Players close a clamp ring on their instrument with this screw, by bare fingers, and take it right out to open the ring.

Datum: the lower face of the first lug, where the screw bears. Going up, that lug is 4.5 mm thick with a 4 mm clear bore and 6 mm across. Then comes a gap of up to 1.5 mm when clamped, and wider while the player is closing the ring. The second lug is 4.5 mm thick and tapped M3.5 x 0.6 right through, open above.

Below the datum, keep clear of the ring's wall: a circle of 11 mm radius round an axis 13.5 mm to the side and 5.25 mm above the datum.

Fingers give about 0.25 N m, which pulls up to 357 N. Rain, sweat, a bright finish. 5,000 a year, plus spares, as some will be dropped.

Two bare fingers need a flat to twist, so the head is a ball of 9.6 mm diameter, milled to a round paddle 2.2 mm thick. Its centre is 7.3 mm below the bearing face, where it turns clear of the ring.

The rest is turned from C360 brass and silver-plated. A 5.4 mm collar bears on the lug. The shank is 14 mm long. Full engagement at the widest clamped gap takes 10.5 mm, and the other 3.5 mm lets the player catch the thread while the ring still gapes. The thread covers the last 11 mm. The plain 3 mm under the collar stays inside the clear bore and gives the thread a run-out. The tip is chamfered by 0.5 mm to find the hole.

The weakest section in twist is the neck, 3.2 mm across and flatted to 2.2 mm, at about 70 MPa. The thread carries 357 / 6.8 mm² = 53 MPa.

The model, in FreeCAD:

```python
"""Thumbscrew."""

import math

import FreeCAD as App
import Part
from FreeCAD import Vector

THREAD_D = 3.5
SHANK_L, TIP_CHAMFER = 14, 0.5
COLLAR_D, COLLAR_H = 5.4, 0.8
NECK_D, NECK_Z, NECK_R = 3.2, 1.9, 0.6
PADDLE_D, PADDLE_T, PADDLE_Z = 9.6, 2.2, 7.3


def thumbscrew_profile():
    """Half section as turned: the paddle is still a ball."""
    neck_bottom = -PADDLE_Z + math.sqrt((PADDLE_D / 2) ** 2 - (NECK_D / 2) ** 2)
    ball_bottom = Vector(0, 0, -PADDLE_Z - PADDLE_D / 2)
    ball_top = Vector(NECK_D / 2, 0, neck_bottom)
    ball = Part.Arc(ball_bottom, Vector(PADDLE_D / 2, 0, -PADDLE_Z), ball_top)
    outline = Part.makePolygon([
        ball_top,
        Vector(NECK_D / 2, 0, -NECK_Z),
        Vector(COLLAR_D / 2, 0, -COLLAR_H),
        Vector(COLLAR_D / 2, 0, 0),
        Vector(THREAD_D / 2, 0, 0),
        Vector(THREAD_D / 2, 0, SHANK_L - TIP_CHAMFER),
        Vector(THREAD_D / 2 - TIP_CHAMFER, 0, SHANK_L),
        Vector(0, 0, SHANK_L),
        ball_bottom,
    ])
    return Part.Face(Part.Wire([ball.toShape()] + outline.Edges))


screw = thumbscrew_profile().revolve(Vector(0, 0, 0), Vector(0, 0, 1), 360)
neck_edges = [
    e
    for e in screw.Edges
    if not e.Degenerated
    and isinstance(e.Curve, Part.Circle)
    and abs(e.Curve.Radius - NECK_D / 2) < 1e-4
]
screw = screw.makeFillet(NECK_R, neck_edges)

paddle_sides = [
    Part.makeBox(
        PADDLE_D,
        2 * PADDLE_D,
        2 * PADDLE_D,
        Vector(
            side * (PADDLE_T + PADDLE_D) / 2 - PADDLE_D / 2,
            -PADDLE_D,
            -NECK_Z - 2 * PADDLE_D,
        ),
    )
    for side in (-1, 1)
]

result = screw.cut(paddle_sides)
Part.show(result)
```
